Please design the door over the battery opening in a hire truck's side panel. The truck works indoors and gets knocked about, and untrained people must be able to pull the battery's plug in an emergency with the door shut.

Lengths are from the panel's rear edge, heights from the floor. The opening runs from 19 to 170 mm and from 352 to 762 high. The panel has M5 threads at 10.5 and 178.5, heights 362, 557 and 752.

The plug's grip is centred at 92, height 670. It is 100 wide and 14 high, and ends 9 mm inside the panel's outer face. The plug's body is 100 x 100 mm, 45 mm inside that face, and parts after 24 mm of pull.

A charging block ends at height 293, a vent starts at 811, and a socket cap starts at length 211. Quantity: 200 a year.

A flat plate over the outside of the panel is enough, as the opening needs no seal indoors. It is 3 mm S235, laser-cut, with no bends. At 185 x 444 mm it laps the opening by 17 mm all round, which leaves room for six 5.5 mm screw holes.

The hand hole decides the rest. It is 116 x 90 mm, centred on the grip, with R15 corners. That gives 8 mm at each end of the grip and 38 mm above and below it for fingers. The plug's body can't pass through the hole, and needn't: it is free after 24 mm and has 45 mm to move behind the door.

The program draws the edges of the outline and the hand hole square, and laser-cut edges are sharp. Both must be broken by 0.3 mm on both faces after cutting, before the door is painted, since hands reach both.

CAD program (OpenSCAD, mm):

```openscad
// Battery door. The battery's plug is pulled through its hand hole, with no tool.
//
// The panel's rear edge lies at x = 170, and the floor at y = 0.

$fn = 96;

door_x = [189, 340];
door_z = [352, 762];
door_t = 3;
door_lap = 17;
door_r = 8;
door_screws = [
    for (x = [door_x[0] - door_lap / 2, door_x[1] + door_lap / 2],
         z = [door_z[0] + 10, (door_z[0] + door_z[1]) / 2, door_z[1] - 10])
        [x, z]
];
screw_pass = 5.5;  // M5
hand_hole = [116, 90];  // in the door, before the battery plug's grip
hand_hole_r = 15;
battery_x = 202;
battery_w = 120;
battery_mid = battery_x + battery_w / 2;
battery_plug_z = 670;
eps = 0.01;

module rounded_rectangle(size, r) {
    offset(r) square([size[0] - 2 * r, size[1] - 2 * r], center = true);
}

difference() {
    translate([(door_x[0] + door_x[1]) / 2, (door_z[0] + door_z[1]) / 2, 0])
        linear_extrude(door_t)
            rounded_rectangle([door_x[1] - door_x[0] + 2 * door_lap,
                               door_z[1] - door_z[0] + 2 * door_lap], door_r);

    for (p = door_screws)
        translate([p[0], p[1], -eps])
            cylinder(d = screw_pass, h = door_t + 2 * eps);

    translate([battery_mid, battery_plug_z, -eps])
        linear_extrude(door_t + 2 * eps)
            rounded_rectangle(hand_hole, hand_hole_r);
}
```
